Fingers on a gripper are changed often and must return to the same place each time. This part locates a finger on its jaw around one of two M5 screws, which passes through it; it must come out by hand when a finger without seats is used. The jaw has an 8 H7 seat 2.5 mm deep and the finger an 8 H7 seat 2.2 mm deep, facing each other on one axis. If the screws slip, two of these parts share up to 1.8 kN across the joint. With four in each gripper, 3,200 are needed a year.

A plain tube does the job. Ground to 8 h7 outside, it slides into both H7 seats by hand and centres the finger closely. A 5.3 mm bore clears the M5 screw.

At 4.5 mm long it fills the jaw's seat and stands 2 mm into the finger's. The 0.2 mm left there lets the finger sit down on the jaw and not on the sleeve. Chamfers of 0.3 mm at both ends help it in.

If the screws slip, each sleeve takes 900 N. Its section of 28 mm² then sees 32 MPa in shear, and the finger's seat 900 / (8 × 1.7) = 66 MPa. Wear and dents from frequent changes matter more than strength, so it is turned from 100Cr6 bearing steel and hardened before grinding.

CAD program (CadQuery, mm):

```python
"""Centring sleeve."""

import cadquery as cq

EDGE = 0.3  # broken edges and lead-ins
SLEEVE_SEAT_D = 8
SLEEVE_D, SLEEVE_BORE, SLEEVE_H = SLEEVE_SEAT_D - 0.01, 5.3, 4.5  # 8 h7, for the jaw's seat and the finger's

result = (
    cq.Workplane("XY")
    .circle(SLEEVE_D / 2)
    .extrude(SLEEVE_H)
    .edges("%CIRCLE")
    .chamfer(EDGE)
    .faces(">Z")
    .workplane()
    .hole(SLEEVE_BORE)
)
```
